Each finger of a prosthetic hand hangs on a block that holds its 2.5 mm pivot pin and a fixed worm wheel, and that a technician can remove with one screw. From the pivot: the wheel is 4.5 mm wide, has a radius of 8.3 mm and is kept from turning by a shoulder screw (2.5 × 10 mm, then M2 × 3) 3.3 mm toward the palm and 4.0 mm down; the finger's gear housing is 12 mm wide, straddles the block with two lugs of 3 mm radius, 8.6 mm apart, sweeps a radius of 18.3 mm below the pivot and needs a stop for its heels after 90°. The hand's seat lies 25.5 mm down, with a pocket of 8 × 7.1 mm, 7.8 mm deep, whose middle lies 0.95 mm from the pivot toward the palm, and an M3 screw from the palm side 4.1 mm below its face; neighbouring fingers stand 19 mm apart. The finger may be pulled open with 314 N at 21.2 mm beyond the pivot, its two leads need a 2.5 mm hole for a gripping bush, and 800 blocks are needed a year.

The housing must swing inside the block, so the block is mostly a hole. I make it 15 mm wide with a pocket of 12.5 mm, which leaves two cheeks of 1.25 mm and a front wall up to 3 mm thick. At the pocket's foot, 19.6 mm down, the pull bends this section with 314 × 40.8 = 12.8 N m, or about 165 MPa. Where the cheeks run into the head the stress is higher, an estimated 420 MPa against a yield of 503. I therefore chose 7075-T6 and keep the cheeks' full depth up to 4.4 mm under the pivot.

The head is 8.4 mm wide and fits between the lugs; a 4.6 mm slot in it takes the wheel. Pivot and shoulder-screw holes are reamed in one set-up, because both pass through the wheel. A ledge 1 mm below the pivot stops the heels.

Below, a tenon of 7.9 × 7 mm fills the seat's pocket and carries the M3 thread. The lead hole goes through the foot beside it. All of it is milled.

The model, in CadQuery:

```python
"""Knuckle block."""

import math
import cadquery as cq

TEETH = 25
WHEEL_W = 4.5
PIVOT_D = 2.5
TIGHT = 0.02
WHEEL_SCREW_R, WHEEL_SCREW_TOOTH, WHEEL_SCREW_X = 5.2, -9, 6.5  # the shoulder screw that keeps the wheel from turning lies under this tooth
WHEEL_SCREW_D = 2.5
WHEEL_SCREW_L = 10
WHEEL_SCREW_THREAD = 2
WHEEL_SCREW_SPOT = 4.8
BLOCK_W, BLOCK_FRONT, BLOCK_FLAT, BLOCK_SIDE, BLOCK_BACK, BLOCK_H = 15, -10, 5.5, -7.2, 6, 25.5
LEDGE, FACET_Z = (-6, -1), -12.5
EAR_R, EAR_W, HEAD_Z, SLOT_W, SLOT_Z = 4.6, 8.4, -6.5, WHEEL_W + 0.1, -10
POCKET_W, POCKET_Y, POCKET_Z, CHEEK_Y, SHOULDER_Y = 12.5, -7, -19.6, 2, -1.5
CHEEK_TOP = -4.4  # the pocket's cheeks carry the head, and keep their full depth up to the housing's lugs
TENON_W, TENON_D, TENON_L, TENON_Y, TENON_R = 8, 7, 7.5, -1, 2.2
SEAT_SCREW_Z = -29.6
LUG_ROOM = 3.2
HEEL = (-3.8, -4.7)  # between these y the lugs' heels land flat on the ledge of a closed digit
LEAD_BUSH_D = 2.5
LEAD_BUSH_L = 2.2
BLOCK_EYE, BLOCK_EYE_Z = (5.3, 3.8), POCKET_Z - LEAD_BUSH_L  # its place in the block's foot


def polar(r, degrees):
    return r * math.cos(math.radians(degrees)), r * math.sin(math.radians(degrees))


def turned_tool(at, profile):
    """A round tool along x from a point; the profile is given as (x, radius)."""
    return cq.Workplane("XY", origin=at).polyline(profile).close().revolve(360, (0, 0, 0), (1, 0, 0))


WHEEL_SCREW = polar(WHEEL_SCREW_R, WHEEL_SCREW_TOOTH * 360 / TEETH)


def block_section():
    """The knuckle block, seen along the finger and drawn up to its full height."""
    half = BLOCK_W / 2
    return (
        cq.Workplane("XY", origin=(0, 0, -BLOCK_H))
        .polyline([
            (BLOCK_FLAT / 2, BLOCK_FRONT), (half, BLOCK_SIDE), (half, BLOCK_BACK),
            (-half, BLOCK_BACK), (-half, BLOCK_SIDE), (-BLOCK_FLAT / 2, BLOCK_FRONT),
        ])
        .close()
        .extrude(BLOCK_H + EAR_R + 1)
        .edges("|Z and <Y").fillet(3)
        .edges("|Z and (<X or >X)").fillet(2)
    )


def lug_room():
    """The room for the housing's lug on the +x side, with the ledge that stops its heel."""
    middle = (EAR_W + BLOCK_W) / 2
    cheek = (
        cq.Workplane("YZ", origin=(EAR_W / 2, 0, 0))
        .polyline([(SHOULDER_Y, -LUG_ROOM), (SHOULDER_Y, POCKET_Z), (CHEEK_Y, POCKET_Z), (CHEEK_Y, CHEEK_TOP), (0, CHEEK_TOP)])
        .close()
        .extrude(BLOCK_W)
        .edges(cq.selectors.NearestToPointSelector((middle, CHEEK_Y, CHEEK_TOP))).fillet(1)
        .edges(cq.selectors.NearestToPointSelector((middle, 0, CHEEK_TOP))).fillet(2)
    )
    return (
        cq.Workplane("YZ", origin=(EAR_W / 2, 0, 0))
        .circle(LUG_ROOM)
        .extrude(BLOCK_W)
        .polyline([(-8, LEDGE[1]), (HEEL[0], LEDGE[1]), (-2.2, -2.2), (7, 0), (7, 7), (-8, 7)])
        .close()
        .extrude(BLOCK_W)
        .polyline([(-2, -2), (SHOULDER_Y, -LUG_ROOM), (SHOULDER_Y, HEAD_Z - 2.5), (7, HEAD_Z - 2.5), (7, 7), (0, 7)])
        .close()
        .extrude(BLOCK_W)
        .cut(cheek)
    )


side = (
    cq.Workplane("YZ")
    .moveTo(-11, -BLOCK_H)
    .lineTo(7, -BLOCK_H)
    .lineTo(7, POCKET_Z)
    .lineTo(CHEEK_Y, POCKET_Z)
    .lineTo(CHEEK_Y, HEAD_Z)
    .lineTo(EAR_R - 2.5, HEAD_Z)
    .tangentArcPoint((EAR_R, HEAD_Z + 2.5), relative=False)
    .lineTo(EAR_R, 0)
    .threePointArc((0, EAR_R), (-EAR_R, 0))
    .tangentArcPoint((-EAR_R - 1, LEDGE[1]), relative=False)
    .lineTo(*LEDGE)
    .lineTo(2 * BLOCK_FRONT - LEDGE[0], 2 * FACET_Z - LEDGE[1])
    .close()
    .extrude(BLOCK_W, both=True)
)
block = block_section().intersect(side)

# pocket in which the housing's nose swings
pocket = (
    cq.Workplane("XZ", origin=(0, BLOCK_BACK, (POCKET_Z + HEAD_Z) / 2))
    .rect(POCKET_W, HEAD_Z - POCKET_Z)
    .extrude(BLOCK_BACK - POCKET_Y)
    .edges("|Y").fillet(2.1)
)
# slot for the wheel
slot = (
    cq.Workplane("XZ", origin=(0, BLOCK_BACK, (SLOT_Z + 10) / 2))
    .rect(SLOT_W, 10 - SLOT_Z)
    .extrude(20)
    .edges("|Y").fillet(1.6)
)
block = block.cut(pocket).cut(slot)

room = lug_room()
block = block.cut(room).cut(room.mirror("YZ"))

# pivot hole, with a lead-in at both ends
pivot_r, ear = (PIVOT_D - TIGHT) / 2, EAR_W / 2
block = block.cut(turned_tool((0, 0, 0), [
    (-ear, 0), (-ear, pivot_r + 0.2), (0.2 - ear, pivot_r), (ear - 0.2, pivot_r), (ear, pivot_r + 0.2), (ear, 0),
]))

# wheel screw: spot face, a blind seat with a lead-in, drilled 0.6 deeper than it is reamed, and thread
head = (WHEEL_SCREW_X, *WHEEL_SCREW)
seat_r, seat_l = WHEEL_SCREW_D / 2, WHEEL_SCREW_L + 0.1
core_r = seat_r - 0.1
seat = turned_tool(head, [
    (0, 0), (0, seat_r + 0.3), (-0.3, seat_r), (-seat_l, seat_r), (-seat_l, core_r),
    (-seat_l - 0.6, core_r), (-seat_l - 0.6 - 0.4 * core_r, 0),
])
block = (
    block
    .cut(cq.Workplane("YZ", origin=head).circle(WHEEL_SCREW_SPOT / 2).extrude(2))
    .cut(seat)
    .cut(cq.Workplane("YZ", origin=head).circle(WHEEL_SCREW_THREAD / 2).extrude(-BLOCK_W))
)

eye = (
    cq.Workplane("XY", origin=(*BLOCK_EYE, -BLOCK_H))
    .circle(LEAD_BUSH_D / 2)
    .extrude(BLOCK_H + POCKET_Z + 2)
)
# the leads leave under their hole
leads = (
    cq.Workplane("XY", origin=(*BLOCK_EYE, -BLOCK_H))
    .center((5 - 1.8) / 2, (5 - 1.8) / 2)
    .rect(5 + 1.8, 5 + 1.8)
    .extrude(BLOCK_H + BLOCK_EYE_Z)
    .edges("|Z").fillet(1.8)
)
block = block.cut(eye).cut(leads)

tenon = (
    cq.Workplane("XY", origin=(0, TENON_Y, -BLOCK_H))
    .rect(TENON_W - 0.1, TENON_D)
    .extrude(-TENON_L)
    .edges("|Z").fillet(TENON_R)
    .faces("<Z").edges().chamfer(0.4)
)
seat_screw = cq.Workplane("XZ", origin=(0, BLOCK_BACK, SEAT_SCREW_Z)).circle(3 / 2).extrude(20)
block = block.union(tenon).cut(seat_screw)

result = block
```
